This part holds a levelling flange 41 mm from a cantilever arm, and passes a sensor's cables between them. Datum: its axis.

Both neighbours are flat and bolt on with four M5 cap screws each, at x ±12, y ±12. The screws enter 8.5 mm at the arm's end and 11.5 mm at the flange's. Two 4 x 10 dowels at each end, at x ±17, y 0, fix the heading and must stay in this part, standing out 4 mm.

Two 1.7 mm cables arrive on the axis through the flange's 20 mm bore and leave sideways toward -y, short of the arm. It must be possible to draw them out after the flange is on.

The worst push makes 8 N m of bending at the arm's end. Spanners work round it, so keep within 60 mm diameter. Clean-room air, wiped with isopropanol. 120 a year.

A round column with two parallel ends is lathe work, so I turn it from 6061-T6 bar, 45 mm across and 41 long, then tap, ream and slot it on the mill. It is tumbled and anodised.

The diameter follows from the screws: their holes lie 17 mm from the axis, and 45 leaves 3 mm of wall outside them. At that size 8 N m is a stress of about 1 MPa.

Threads are 13.5 deep in 16 mm holes, enough for the longer reach of 11.5. Dowel holes are reamed to 3.98, 6 deep, so the pins press in and stay when a neighbour comes off.

The cables run in a 12 mm bore. A 10 mm slot opens it toward -y along the whole length, so they can be drawn out at any height, and the cutter passes straight through. It leaves 4.5 mm of metal beside the nearest threads.

The part in build123d (millimetres):

```python
"""Post."""

from build123d import *

POST_D = 45
POST_L = 41
POST_BORE = 12
POST_SQUARE, POST_TAP, POST_DRILL = 24, 13.5, 16  # four M5 at each end
DOWELS = [(-17, 0), (17, 0)]
DOWEL_D = 4
DOWEL_TIGHT = DOWEL_D - 0.02
DOWEL_IN = 6
EXIT_W = 10  # the lead leaves by a slot that is open from end to end
CORE = {3: 2.5, 4: 3.3, 5: 4.2}
REAM_STOCK, REAM_SHORT = 0.2, 0.5  # a reamed hole is drilled this much smaller and deeper
POST_SCREWS = [(sx * POST_SQUARE / 2, sy * POST_SQUARE / 2) for sx, sy in ((1, 1), (-1, 1), (-1, -1), (1, -1))]
STANDING = (Align.CENTER, Align.CENTER, Align.MIN)


def reamed(d, depth):
    """The sizes of a blind reamed hole, for CounterBoreHole."""
    return round(d - REAM_STOCK, 1) / 2, d / 2, depth, depth + REAM_SHORT


with BuildPart() as post:
    Cylinder(POST_D / 2, POST_L, align=STANDING)
    Hole(POST_BORE / 2)
    with Locations(Rot(180, 0, 0), Pos(Z=POST_L)):
        with Locations(POST_SCREWS):
            CounterBoreHole(CORE[5] / 2, 5 / 2, POST_TAP, POST_DRILL)
        with Locations(DOWELS):
            CounterBoreHole(*reamed(DOWEL_TIGHT, DOWEL_IN))
    with Locations((0, -POST_D / 2)):
        Box(EXIT_W, POST_D, POST_L, align=STANDING, mode=Mode.SUBTRACT)

result = post.part
```
